Our benchtop stainer weighs 11 kg and stands on two adjustable feet at the front and one fixed pad at the rear, 391 from each foot. The feet must level it on a bench that slopes 5 mm per metre in any direction, so each needs 2.0 of travel up and down. Design the foot.

With the machine level, the housing's underside is 18 above the bench. There each foot enters an M8 × 1.25 threaded insert, 12 long. A sheet metal floor lies 16 above the underside and must not be pushed up.

Users adjust the feet by hand, without tools, with at most 0.4 N·m. When the machine is set down on one corner, a single foot takes all its weight, 11 × 9.81 = 108 N. The feet get wiped with 70% ethanol. Plan for 2,000 a year.

A screw with a broad sole does this in one piece, turned from free-cutting steel and zinc plated.

Two turns of M8 × 1.25 give 2.5, against the 2.0 needed each way. The foot is 31.5 high. Screwed out by 2.5, it still has 10 of full thread in the insert; screwed in by 2.5, its tip would just reach the metal floor.

A short neck that ends 9 above the bench would meet the insert only after 9, so a user who keeps turning would push the floor up. The neck is therefore 12 across and ends 15.75 above the bench. It stops against the housing at 2.25, which covers the 2.0 needed and leaves 0.25 to the floor, with 9 of thread in the insert.

The sole is 37 across and doubles as the handwheel. Its rim ends 5 above the bench, which leaves 13 below the level housing for fingertips, and 10.75 with the foot screwed right in. The turning effort is estimated at 0.12 N·m, still to be tested, or 120/18.5 = 6.5 N at the rim.

A relief 6.2 across and 3 long lets the thread run out cleanly above the neck. It is the thinnest section. If the machine is set down on the sole's edge, it sees 108 N × 18.5 mm / 23.4 mm³ = 85 MPa in bending, which this steel bears easily.

The part in CadQuery (millimetres):

```python
"""Levelling foot."""

import cadquery as cq

FOOT_D = 37
FOOT_TOP = 31.5
FOOT_OUTLINE = [(FOOT_D / 2 - 1, 0), (FOOT_D / 2, 1), (FOOT_D / 2, 4), (FOOT_D / 2 - 1, 5), (6, 7), (6, 15.75), (3.1, 15.75), (3.1, 18.75), (4, 18.75), (4, FOOT_TOP - 1), (3, FOOT_TOP)]  # the neck stops against the housing before the tip meets the floor

result = (
    cq.Workplane("XZ")
    .polyline([(0, 0), *FOOT_OUTLINE, (0, FOOT_TOP)])
    .close()
    .revolve(360, (0, 0), (0, 1))
)
```
